A transformer tank stands on two steel channels, 100 mm high and 48 mm wide, whose upright backs face each other under the tank's flat 6 mm floor; the part wanted is a brace that keeps a channel from tipping over sideways. Taking the corner between the channel's back and the floor's underside as datum, the plinth lies 100 mm below, and the space inward under the floor is free for more than 200 mm. On an uneven plinth the weight can bear on the channel's outer edge, 45 mm from the middle of its 6 mm web, which puts 6,900 N x 45 mm = 310 N·m on each brace; 1,600 a year are needed, for outdoor use in standing damp.

The moment of 310 N·m has to pass from the channel's back into the floor, so a flat plate standing in the corner between them is enough. I cut it by laser from 8 mm S235, which welds to both neighbours. Bare, it would rust in the standing damp, so it is welded all round, to leave no crevice, and painted with the tank.

Its upright edge is 74 mm long. There the bending stress is 310,000 / (8 x 74² / 6) = 42 MPa, far below the steel's 235 MPa. The edge stops 20 mm above the plinth, so that the brace never stands on a high spot and lifts the channel.

Along the floor it is longer, 99 mm, which spreads the force over more of the thinner plate above. The lower edge is 40 mm long, and a straight slope joins the two. With five straight sides the pieces nest closely on the sheet, and no bend or drilling follows.

The fifth side is the inner corner, cut off by 6 mm each way. Left square, it would land on the weld that joins the channel's back to the floor, and a fillet with 5 mm legs would hold the plate about 2.5 mm off both. The cut clears that fillet, and the brace's own welds close the small gap. It takes 6 mm from each edge at the corner, so the brace still measures 105 mm by 80 mm overall.

The model, in build123d:

```python
"""Base gusset."""

from build123d import *

GUSSET_TOP = 105
GUSSET_FOOT = 40
GUSSET_H = 80
GUSSET_T = 8
GUSSET_SNIPE = 6  # clears the weld between channel and floor


def outline(points, plane=Plane.XY):
    """A closed sketch through (u, v) points; a third number rounds that corner."""
    with BuildSketch(plane) as s:
        Polygon(*[p[:2] for p in points], align=None)
        for u, v, radius in (p for p in points if len(p) == 3):
            fillet(s.vertices().sort_by_distance((u, v, 0))[0], radius)
    return s.sketch


with BuildPart() as p:
    extrude(outline([(-GUSSET_SNIPE, 0), (-GUSSET_TOP, 0), (-GUSSET_FOOT, -GUSSET_H), (0, -GUSSET_H), (0, -GUSSET_SNIPE)]), GUSSET_T, dir=(0, 0, 1))

result = p.part
```
